- Battery deck of a racing drone, 2,000 a year. Datum: middle of the frame, nose to -x.
- It rests on eight 5 mm posts, tapped M3, at (±28, ±15.25) and (±70, ±15.25).
- Two upright camera plates, 2 mm thick, centred on y = ±15.25, reach 1.5 mm above its underside with 6 mm wide tabs at x = -59.6 and -38.6. They also need holding upright.
- The camera between them pivots at x = -47 and looks forward and up to 45°.
- A 500 g pack is held on top by a 20 mm strap and presses down with 50 N in a pull-out.
- Battery lead and aerial leave at the tail.
- Keep it light: it is the highest part of the frame.
- A bench set for checking fits is made before flight stock is bought.

The pack presses hardest between the middle posts, 56 mm apart. As a point load, 50 N gives 700 N mm there. The lattice and strap slots leave about 25 mm of width, so 2 mm sheet sees 42 MPa. That is low enough for the lattice of rounded triangles, which takes weight off the top of the frame. The deck is routed, in phenolic laminate for the bench set and carbon for flight.

It is 148 x 38.5 mm, which leaves 4 mm of sheet round each post centre. Slots 30 and 26.5 mm long run along both edges for the 20 mm strap, with a 3 mm strip outside them.

Ahead of x = -51.6 the deck forks into two horns, so the tilted camera looks out between them. The camera plates' tabs fit slots 6.3 x 2.3 mm with relieved corners. A notch 6.6 mm wide at the tail lets the lead and aerial out.

The post screws' heads stand above the deck, so a long pack needs a pad.

CAD program (build123d, mm):

```python
"""Top plate. The battery deck: a lattice between strap slots, forked over the camera and notched for the leads."""

import math
from build123d import *

STACK = 30.5  # standard flight controller square, M3
END_POST_X, MID_POST_X, POST_Y = 70, 28, STACK / 2
POST_RIM = 4  # plate round each post
CAMERA_X = -47  # the camera's tilt axis
TOP_T = 2
CAMERA_T = 2
M3_CLEAR = 3.2
SLOT_W = 2  # strap and tie slots
WINDOW_R = 0.9  # corners of the windows
RELIEF_R, RELIEF_INSET = 0.9, 0.6  # corner reliefs of tabs and their slots
NOTCH_R = 2.5
TAB_PLAY = 0.3  # takes up the sheet's thickness and the cut; the camera's screws draw the cheeks inward
FORK_X, FORK_Y, FORK_BOW = -51.6, 9.1, 1.2  # the camera's opening
HORN_TAPER = 6.5  # degrees
TAIL_NOTCH_X, TAIL_NOTCH_W = 62.2, 6.6
TAIL_DIP, TAIL_DIP_Y, TAIL_DIP_W, TAIL_DIP_R = 0.8, 11.5, 4.2, 3
TIE_SLOT_X, TIE_SLOT_Y, TIE_SLOT = 71.5, 8.2, (3.6, 1.8)
STRAP_SLOTS = [(-15, 15, POST_Y), (36, 62.5, POST_Y), (46.5, 58, 5)]  # the two long pairs take a standard 20 mm battery strap, the short one cable ties
LATTICE_FANS = [(1.9, 9.3, 4.8, 10.1), (18.2, 26.8, 5.7, 28), (36.8, 43.2, 4.3, 44)]  # apex x, corner x, corner y, back x
LATTICE_TRIANGLES = [[(12.7, 8.5), (22.8, 8.4), (14.1, 2.4)], [(30.2, 7.8), (40, 6.1), (31.7, 0.9)]]
LATTICE_MIDDLE = [(-6.8, 8.5), (6.8, 8.5), (0, 3.8)]
TOP_TABS = (-12.6, 8.4)
TOP_TAB_W = 6
QUARTERS = [(1, 1), (-1, 1), (-1, -1), (1, -1)]
BODY_Y = POST_Y + POST_RIM


def polar(x, y, radius, angle):
    return x + radius * math.cos(math.radians(angle)), y + radius * math.sin(math.radians(angle))


def four(x, y):
    return [(sx * x, sy * y) for sx, sy in QUARTERS]


def both_sides(half):
    """Corners of the +y side, and their mirror images on the way back."""
    return half + [(x, -y, *rest) for x, y, *rest in reversed(half) if y]


POSTS = four(END_POST_X, POST_Y) + four(MID_POST_X, POST_Y)


def outline(corners):
    """A face through corners (x, y) or (x, y, radius); the edge bows through a point that is marked (x, y, "arc")."""
    with BuildSketch() as sketch:
        with BuildLine():
            for before, here, after in zip(corners[-1:] + corners[:-1], corners, corners[1:] + corners[:1]):
                if "arc" in here:
                    ThreePointArc(before[:2], here[:2], after[:2])
                elif "arc" not in after:
                    Line(here[:2], after[:2])
        make_face()
        for x, y, radius in (c for c in corners if len(c) == 3 and "arc" not in c):
            fillet(sketch.vertices().sort_by_distance((x, y, 0))[0], radius)
    face = sketch.face()
    return face if face.normal_at().Z > 0 else -face


def fan(apex, corner_x, corner_y, back, way=1):
    """A window on the centre line: its point toward the middle of the frame, its back bowed."""
    return outline(both_sides([(way * apex, 0, WINDOW_R), (way * corner_x, corner_y, WINDOW_R), (way * back, 0, "arc")]))


def triangle(corners, sx, sy):
    return outline([(sx * x, sy * y, WINDOW_R) for x, y in corners])


def slot_pairs(slots, width):
    with BuildSketch() as sketch:
        for x0, x1, y in slots:
            with Locations(((x0 + x1) / 2, y), ((x0 + x1) / 2, -y)):
                SlotOverall(x1 - x0, width)
    return sketch.sketch


def tab_slots(tabs, width):
    """Slots for the tabs of both camera plates, with dog-bone corners."""
    length, across = width + TAB_PLAY, CAMERA_T + TAB_PLAY
    with BuildSketch() as sketch:
        with Locations(*[(CAMERA_X + x, side * POST_Y) for x in tabs for side in (1, -1)]):
            Rectangle(length, across)
            with GridLocations(length - 2 * RELIEF_INSET, across - 2 * RELIEF_INSET, 2, 2):
                Circle(RELIEF_R)
    return sketch.sketch


tail = END_POST_X + POST_RIM
half = [
    (FORK_X + FORK_BOW, 0, "arc"),
    (FORK_X, FORK_Y, NOTCH_R),
    polar(-END_POST_X, POST_Y, POST_RIM, 270 - HORN_TAPER),
    (-tail, POST_Y, "arc"),
    (-END_POST_X, BODY_Y),
    (tail, BODY_Y, POST_RIM),
    (tail, TAIL_DIP_Y + TAIL_DIP_W / 2, TAIL_DIP_R),
    (tail - TAIL_DIP, TAIL_DIP_Y, TAIL_DIP_R),
    (tail, TAIL_DIP_Y - TAIL_DIP_W / 2, TAIL_DIP_R),
    (tail, TAIL_NOTCH_W / 2, NOTCH_R),
    (TAIL_NOTCH_X, TAIL_NOTCH_W / 2, NOTCH_R),
]
with BuildPart() as plate:
    extrude(outline(both_sides(half)), TOP_T)
    with BuildSketch():
        with Locations(*POSTS):
            Circle(M3_CLEAR / 2)
        with Locations((TIE_SLOT_X, TIE_SLOT_Y), (TIE_SLOT_X, -TIE_SLOT_Y)):
            SlotOverall(*TIE_SLOT, rotation=90)
        add(slot_pairs(STRAP_SLOTS, SLOT_W))
        add(tab_slots(TOP_TABS, TOP_TAB_W))
        add([fan(*sizes, way) for sizes in LATTICE_FANS for way in (1, -1)])
        add([triangle(corners, sx, sy) for corners in LATTICE_TRIANGLES for sx, sy in QUARTERS])
        add([triangle(LATTICE_MIDDLE, 1, sy) for sy in (1, -1)])
    extrude(amount=TOP_T, mode=Mode.SUBTRACT)

result = plate.part
```
